- Finishes the open ends of the cross bars on an exercise bench, within reach of hands and ankles.
- Each bar is round steel tube, 25 mm outside with a 1.5 mm wall, sawn square, deburred and powder coated.
- Datum: the bar's end. The bore is clear for more than 50 mm.
- Foam rollers or grips end flush with the bar, and are already on when this part is fitted.
- It must cover the cut edge, go in by hand pressure or a light tap, and resist being pulled out by fingers.
- It is a visible accent, so it must take colour.
- 180,000 a year: six on each bench.

Both cover and grip can come from one soft moulding. TPE takes a strong colour, here red, and squeezes into the bore despite the scatter of tube and coat.

The head is 26 mm across, half a millimetre over the bar all round, so the sawn edge is hidden even if the plug sits slightly off centre. It is domed, 3.5 mm high, to leave nothing sharp beside a hand.

The stem is 22.8 mm across in a 22 mm bore and 14 mm deep. Two rings stand a further 0.4 mm proud and bite as the plug is drawn back. Over the last 3 mm the stem tapers to 20.8 mm, so it starts without force.

Inside it is hollow, with a wall of about 2 mm. This lets the stem yield on the way in, and keeps the moulding even and quick to cool. The hollow is drafted toward the head and rounded at its floor.

CAD program (CadQuery, mm):

```python
"""Bar plug. The bar's end seats on z = 0."""

from math import asin, cos, radians, sin, tan
import cadquery as cq

WALL = 1.5
DRAFT = 1  # of the mouldings
SOFT_GRIP, RING_H, RING_PITCH = 0.8, 0.4, 5  # interference and grip rings of the soft caps and plugs
PLUG_DEEP = 14
PLUG_WALL = 1.6
RIB_LAND = 3
BAR_D = 25
PLUG_D = 26
PLUG_H = 3.5
PLUG_STEM = BAR_D - 2 * WALL + SOFT_GRIP
TAPER = tan(radians(DRAFT))

r, stem, hollow = PLUG_D / 2, PLUG_STEM / 2, PLUG_STEM / 2 - 1.25 * PLUG_WALL

# domed top, level at the axis
dome_r = (r**2 + (PLUG_H - 1) ** 2) / (2 * (PLUG_H - 1))
half = asin(r / dome_r) / 2
dome_mid = (dome_r * sin(half), PLUG_H - dome_r * (1 - cos(half)))

plug = (
    cq.Workplane("XZ")
    .moveTo(0, PLUG_H - PLUG_WALL)
    .lineTo(hollow - PLUG_DEEP * TAPER, 0)
    .lineTo(hollow, -PLUG_DEEP)
    .lineTo(stem - 1, -PLUG_DEEP)
    .lineTo(stem, RIB_LAND - PLUG_DEEP)
    .lineTo(stem, 0)
    .lineTo(r, 0)
    .lineTo(r, 1)
    .threePointArc(dome_mid, (0, PLUG_H))
    .close()
    .revolve(360, (0, 0, 0), (0, 1, 0))
)

# inner corner at the root of the hollow
plug = plug.edges("%CIRCLE").edges(cq.selectors.RadiusNthSelector(0)).fillet(PLUG_WALL)

# grip rings
rings = (
    cq.Workplane("XZ")
    .pushPoints([(stem - RING_H, RING_PITCH * (k - 2) + RING_H) for k in (0, 1)])
    .circle(2 * RING_H)
    .revolve(360, (0, 0, 0), (0, 1, 0))
)

result = plug.union(rings)
```
